Design the housing of a small three-jaw air gripper, 1,000 a year. Heights count from its underside, radii from its axis.

- At 0°, 120° and 240°: a radial piston with an 8 mm lip seal, height 19.2. Its back moves from radius 2.7 to 5.75.
- Below each: a 4 mm thick jaw on a 2 × 14 mm pin, radius 8.7, height 7.7. It stops open at radius 9, just above height 14, and shut at radius 5.5, near height 1. A 3 mm spring behind it starts at radius 1.3, height 2.5.
- Above height 35: two M10 × 1 nuts, 3.6 thick, clamping a bracket up to 6 thick.
- M5 air fittings, threads 5 long, washers 8: on top at height 51, and at 300°, height 30.2.
- At 60°: a round 4 mm switch lying crosswise, radius 7.9, height 25.5.

Loads: 12 bar; 100 N sideways, 21 mm below the underside.

Five headings at multiples of 60° suit hexagon bar, so I turn the body from 21 mm bar and index it for milling. Jaws take alternate flats; switch and side port take two others. The shank is turned in one piece, so nothing can leak or loosen there. Its weakest place is the 8.6 mm thread relief: 100 N × 57 mm / 62 mm³ is about 90 MPa, easy for 7075-T6.

Each bore is 8 mm, with its floor at radius 2.5, 0.2 behind the resting piston. Its mouth is opened to 8.7 down to the ledge at radius 9, so the seal passes the jaw's slot untouched, and a 30° cone then folds the lip in. The slot is 4.2 wide, 0.1 clear on each side of the jaw.

The pin holes run straight through both cheeks, with 0.8 mm of metal outside them and a lead-in where the pin enters. A 2.5 mm passage runs down the shank to 2 mm feeds, and the side port breaks into it. The switch slot is 4.3 round with a 3.4 mouth, so the switch slides in endways and can't drop out through the mouth.

The part in CadQuery (millimetres):

```python
"""Body."""

import math
import cadquery as cq


def sin(degrees):
    return math.sin(math.radians(degrees))


def cos(degrees):
    return math.cos(math.radians(degrees))


def tan(degrees):
    return math.tan(math.radians(degrees))


JAWS = 3
JAW_ANGLES = [360 / JAWS * k for k in range(JAWS)]
BODY_AF = 21
BODY_H = 35
FACE_R = BODY_AF / 2
BODY_ROUND_D = 24  # the hexagon's corners are turned off
BODY_EDGE = 0.3
BORE_D = 8
BORE_Z = 19.2
BORE_FLOOR_R = 2.5
MOUTH_D, MOUTH_EDGE = 8.7, 0.15  # down to the ledge, so that the seal passes the jaw's slot untouched
LEAD_D, LEAD_ANGLE = 8.5, 30  # an unbroken cone under the ledge folds the seal's lip in
SLOT_W = 4.2
SLOT_EDGE = 0.5
SLOT_FLOOR_R = 5.5  # the jaw's heel stops on it
SLOT_END_Z = 14
SLOT_CORNER = 1.6
LEDGE_R = 9  # the open jaw's tail lies on it
PIVOT_R = 8.7
PIVOT_Z = 7.7
PIN_D = 2
PIN_MOUTH_D, PIN_MOUTH_Y = 2.4, 6.3  # a ball-ended lead-in on the side where the pin enters
SPRING_Z, SPRING_WELL_D, SPRING_FLOOR_R = 2.5, 3.4, 1.3
SENSOR_ANGLE = 60
SENSOR_Z = 25.5
SENSOR_D = 4.3
SENSOR_DEPTH = 2.6
SENSOR_MOUTH = 3.4
TICKS = 7  # to each side of zero
TICK_PITCH = 0.8
TICK_SHORT, TICK_LONG = 1.1, 1.6
TICK_DEPTH, TICK_ANGLE = 0.15, 90
SHANK_D = 10
SHANK_L = 16
SHANK_EDGE = 0.7
COLLAR_H = 0.5
NECK_D, NECK_W = 8.6, 0.7  # thread relief
PORT_D, PORT_PITCH = 5, 0.8
PORT_THREAD, PORT_DEPTH = 7.5, 9  # the last 2.5 pitches are the tap's lead
PORT_POINT = 140  # of the drills
PORT_ANGLE = 300
PORT_Z = 30.2
SPOT_D, SPOT_DEPTH = 8.2, 0.7  # seat of the plug's washer
PASSAGE_D, PASSAGE_END_Z = 2.5, 18
FEED_D = 2  # from the passage into each cylinder
SHANK_TOP_Z = BODY_H + SHANK_L


def face_plane(angle, z=0, r=FACE_R):
    """A flat of the body, or a plane parallel to it at r: x across it, y up, z out of it."""
    return cq.Plane((r * cos(angle), r * sin(angle), z), (-sin(angle), cos(angle), 0), (cos(angle), sin(angle), 0))


TOP_PORT = cq.Plane((0, 0, SHANK_TOP_Z), (1, 0, 0), (0, 0, 1))
SIDE_PORT = face_plane(PORT_ANGLE, PORT_Z, FACE_R - SPOT_DEPTH)


def ticks():
    """Place across the flat and length of each tick."""
    return [(k * TICK_PITCH, TICK_SHORT if k % 5 else TICK_LONG) for k in range(-TICKS, TICKS + 1)]


def drilled(d, depth):
    """Half the section of a drilled hole, with its point; y runs into the work."""
    return [(0, 0), (d / 2, 0), (d / 2, depth), (0, depth + d / 2 / tan(PORT_POINT / 2))]


body = (
    cq.Workplane("XY")
    .polygon(6, 2 * FACE_R / cos(30))
    .extrude(BODY_H)
    .rotate((0, 0, 0), (0, 0, 1), 30)
    .intersect(cq.Workplane("XY").circle(BODY_ROUND_D / 2).extrude(BODY_H))
    .faces("<Z or >Z")
    .edges()
    .chamfer(BODY_EDGE)
)

# Shank
outer, neck = SHANK_D / 2, NECK_D / 2
shank = (
    cq.Workplane("XZ", origin=(0, 0, BODY_H))
    .polyline([(0, 0), (outer, 0), (outer, COLLAR_H), (neck, COLLAR_H), (neck, COLLAR_H + NECK_W), (outer, COLLAR_H + NECK_W),
               (outer, SHANK_L - SHANK_EDGE), (outer - SHANK_EDGE, SHANK_L), (0, SHANK_L)])
    .close()
    .revolve(360, (0, 0, 0), (0, 1, 0))
)
body = body.union(shank)

slot_outline = cq.Sketch().rect(SLOT_W, 2 * SLOT_END_Z).vertices().fillet(SLOT_CORNER)

for angle in JAW_ANGLES:
    face = face_plane(angle)
    # Cylinder: its mouth, the bore with its lead-in, and its feed
    body = (
        body.copyWorkplane(cq.Workplane(face_plane(angle, BORE_Z)))
        .cskHole(MOUTH_D, MOUTH_D + 2 * MOUTH_EDGE, 90, FACE_R - LEDGE_R)
        .copyWorkplane(cq.Workplane(face_plane(angle, BORE_Z)))
        .hole(FEED_D, FACE_R)
        .copyWorkplane(cq.Workplane(face_plane(angle, BORE_Z, LEDGE_R)))
        .cskHole(BORE_D, LEAD_D, 2 * LEAD_ANGLE, LEDGE_R - BORE_FLOOR_R)
    )
    # Jaw slot: deep round the pivot, shallow where it opens into the mouth
    body = body.cut(cq.Workplane(face).placeSketch(slot_outline).extrude(SLOT_FLOOR_R - FACE_R))
    side = [(SLOT_W / 2, FACE_R - LEDGE_R), (SLOT_W / 2, SLOT_EDGE), (SLOT_W / 2 + SLOT_EDGE, 0)]
    body = body.cut(
        cq.Workplane(cq.Plane(face.origin, face.xDir, (0, 0, 1)))
        .polyline([(-x, y) for x, y in side] + side[::-1])
        .close()
        .extrude(BORE_Z)
    )
    body = body.copyWorkplane(cq.Workplane(face_plane(angle, SPRING_Z))).hole(SPRING_WELL_D, FACE_R - SPRING_FLOOR_R)
    # Pivot, through both cheeks, and its lead-in
    pivot = face_plane(angle, PIVOT_Z, PIVOT_R).origin
    pin = cq.Workplane(cq.Plane(pivot, face.zDir, face.xDir)).circle(PIN_D / 2).extrude(BODY_AF, both=True)
    r = PIN_MOUTH_D / 2
    pin_mouth = (
        cq.Workplane(cq.Plane(pivot, face.zDir, (0, 0, 1)))
        .moveTo(0, PIN_MOUTH_Y - r)
        .threePointArc((r * sin(45), PIN_MOUTH_Y - r * cos(45)), (r, PIN_MOUTH_Y))
        .lineTo(r, PIN_MOUTH_Y + FACE_R)
        .lineTo(0, PIN_MOUTH_Y + FACE_R)
        .close()
        .revolve(360, (0, 0, 0), (0, 1, 0))
    )
    body = body.cut(pin).cut(pin_mouth)

# Both ports, and the passage from the top one down to the cylinders
body = body.copyWorkplane(cq.Workplane(face_plane(PORT_ANGLE, PORT_Z))).hole(SPOT_D, SPOT_DEPTH)
for port, d, depth in ((TOP_PORT, PORT_D - PORT_PITCH, PORT_DEPTH), (SIDE_PORT, PORT_D - PORT_PITCH, PORT_DEPTH),
                       (TOP_PORT, PASSAGE_D, SHANK_TOP_Z - PASSAGE_END_Z)):
    body = body.cut(
        cq.Workplane(cq.Plane(port.origin, port.xDir, port.yDir))
        .polyline(drilled(d, depth))
        .close()
        .revolve(360, (0, 0, 0), (0, 1, 0))
    )
for port in (TOP_PORT, SIDE_PORT):
    body = body.copyWorkplane(cq.Workplane(port)).hole(PORT_D, PORT_THREAD)

# Switch slot
face = face_plane(SENSOR_ANGLE, SENSOR_Z)
slot_centre = face_plane(SENSOR_ANGLE, SENSOR_Z, FACE_R - SENSOR_DEPTH).origin
body = body.cut(
    cq.Workplane(cq.Plane(slot_centre, face.zDir, face.xDir))
    .circle(SENSOR_D / 2)
    .extrude(BODY_AF, both=True)
    .moveTo(SENSOR_DEPTH, 0)
    .rect(2 * SENSOR_DEPTH, SENSOR_MOUTH)
    .extrude(BODY_AF, both=True)
)

half = TICK_DEPTH * tan(TICK_ANGLE / 2)
for across, length in ticks():
    body = body.cut(
        cq.Workplane(cq.Plane(face.origin, face.xDir, (0, 0, -1)))
        .polyline([(across - half, 0), (across, -TICK_DEPTH), (across + half, 0)])
        .close()
        .extrude(SENSOR_MOUTH / 2 + length)
    )

result = body
```
